- The white of a toy robot's eye, which carries a separate pupil. Two in each robot, a left and a right: 120,000 a year.
- Datum: the eye's centre, on the back face of the disc's edge.
- Head: a groove of 45.1 mm diameter and 1.7 mm width traps the edge. The opening in front is 36.2 mm; the bore behind is 40.4. A key 2.6 mm wide reaches in from the top to a radius of 20.9.
- The eye's rim stands in front, its face 3.7 mm ahead of the datum.
- Pupil: ABS, 28.4 mm across and 3 thick, with a 5.4 mm hole in its middle and a peg of 1.95 × 2 mm behind, 4.8 above its centre. It sits upright, 3.5 mm toward the nose and 4.6 down.
- A child pulls the pupil straight out with 90 N.

Left and right differ only in where the pupil sits. An offset of 5.8 mm turned by 37° gives 3.5 sideways and 4.6 down, so one moulding does for both eyes. It has two notches for the head's key and two holes for the pupil's peg, and each side uses one of each.

The pupil reaches 20 mm from the eye's centre, beyond the opening, so it must lie in front of the rim. A 17 mm boss lifts it to 3.9, which clears the rim by 0.2.

White ABS takes solvent cement with the pupil. The edge is 1.5 mm thick for the groove. Inside it I add 1 mm at the back, because the bending stress under 90 N falls with the square of the thickness: (1.5/2.5)², or to 36%.

The boss is hollow from behind, with 1.5 mm left under the pupil. A 5.3 mm post rises through the pupil's hole and shows as a white glint.

The model, in CadQuery:

```python
"""Eye white. One piece for both eyes: it is turned either way, so that the pupils squint."""

from math import radians, tan
import cadquery as cq

DRAFT = 0.6  # degrees, on bosses, ribs and bores
WHITE_R = 22.3
WHITE_T = 1.5
WHITE_PAD_R, WHITE_PAD_T = 19.6, 1  # it is thicker inside its rim, against a pull on the pupil
PUPIL_T = 3
PUPIL_OFF = 5.8
SQUINT = 37
PUPIL_LIFT = 3.9
PUPIL_PEG_R = 4.8
GLINT_D = 5.3


def post(x, y, root, tip, d, draft=DRAFT):
    """A boss or core pin along z, d across at its tip and wider toward its root."""
    length = abs(tip - root)
    return cq.Solid.makeCone(
        d / 2, d / 2 + length * tan(radians(draft)), length, cq.Vector(x, y, tip), cq.Vector(0, 0, root - tip)
    )


pupil = cq.Workplane("XY", origin=(0, -PUPIL_OFF, 0))

glint = pupil.circle(GLINT_D / 2).extrude(PUPIL_LIFT + PUPIL_T - 0.5).faces(">Z").edges().fillet(0.8)
pegs = pupil.polarArray(PUPIL_PEG_R, 90 - SQUINT, 2 * SQUINT, 2).circle(2.1 / 2).extrude(5)
notches = cq.Workplane("XY").polarArray(WHITE_R - 0.3, 90 - SQUINT, 2 * SQUINT, 2).rect(2.6, 2.9).extrude(3)

white = (
    cq.Workplane("XY")
    .circle(WHITE_R)
    .extrude(WHITE_T)
    .union(post(0, 0, 0, -WHITE_PAD_T, 2 * (WHITE_PAD_R - WHITE_PAD_T), 45))
    .union(post(0, -PUPIL_OFF, WHITE_T, PUPIL_LIFT, 17, 2))
    .union(glint)
    .cut(post(0, -PUPIL_OFF, -WHITE_PAD_T, PUPIL_LIFT - WHITE_T, 13, 5))
    .cut(post(0, -PUPIL_OFF, 0, PUPIL_LIFT + 1.1, 2.6))
    .cut(pegs)
    .cut(notches)
)

result = white
```
